- Passes a turning movement through the sheet wall of a switch box and is the bearing for it. The same part serves at three places.
- Wall: 1.5 or 2.5 mm thick, with a 34.35 mm hole. Datum: its outer face.
- Inside, a lever lies flat against the part, 13 mm behind the datum. Two M6 screws hold it, 12 mm either side of the axis.
- Outside, a plate lies flat against the part, 3.5 mm in front of the datum, with a loose 3 mm washer behind it. Two 6 mm pegs drive it, also 12 mm from the axis but at 90° to the screws. An M6 screw on the axis holds the handle.
- Load: 200 N on a handle 133 mm long, 26.6 N m; up to 440 N across the axis from a spring.
- It must not pull out through the wall.
- Swing up to 50°, indoors, greased.
- 4,500 a year.

Everything here is round and on one axis, except four holes 12 mm off it, so I turn it and then drill those four. I use free-cutting steel, which also drills and taps cleanly. Zinc plating follows.

The part is 16.5 mm long, the distance between lever and outer plate. Its journal is 34 mm across and runs in the wall with 0.35 mm of clearance. That diameter leaves 2 mm of metal outside the 6 mm pegs. On the thinner wall the spring's pull gives 440 / (34 x 1.5) = 9 MPa, which a greased pivot carries.

A 40 mm collar on the inside cannot pass the hole. It is 10.2 mm long, so it stops 0.3 mm short of the thicker wall and 1.3 mm short of the thinner one. One part therefore fits both.

The pegs sit in reamed holes of 5.97 mm, a press fit, so they have no play here. Being 24 mm apart, each takes 26.6 / 0.024, about 1,100 N. Holes for pegs and screws go right through.

The part in FreeCAD (millimetres):

```python
"""Hub. Its inner end, against the lever, is at z = 0, 13 mm behind the wall's outer face; z points out of the box."""

import FreeCAD as App
import Part
from FreeCAD import Vector

TIGHT = 0.03
HUB_D, COLLAR_D, COLLAR, HUB_LONG = 34, 40, 10.2, 16.5
PEG_AT = 12
PEG_D = 6
PEGS, HUB_SCREWS = [(0, -PEG_AT), (0, PEG_AT)], [(-PEG_AT, 0), (PEG_AT, 0)]


def pads(high, size, *points):
    """Extrudes a circle (diameter) at each point."""
    return [Part.makeCylinder(size / 2, high, Vector(x, y, 0)) for x, y in points]


hub = Part.makeCylinder(HUB_D / 2, HUB_LONG)
hub = hub.fuse(Part.makeCylinder(COLLAR_D / 2, COLLAR)).removeSplitter()
hub = hub.cut(pads(HUB_LONG, 6, (0, 0), *HUB_SCREWS))
hub = hub.cut(pads(HUB_LONG, PEG_D - TIGHT, *PEGS))

result = hub
Part.show(result)
```
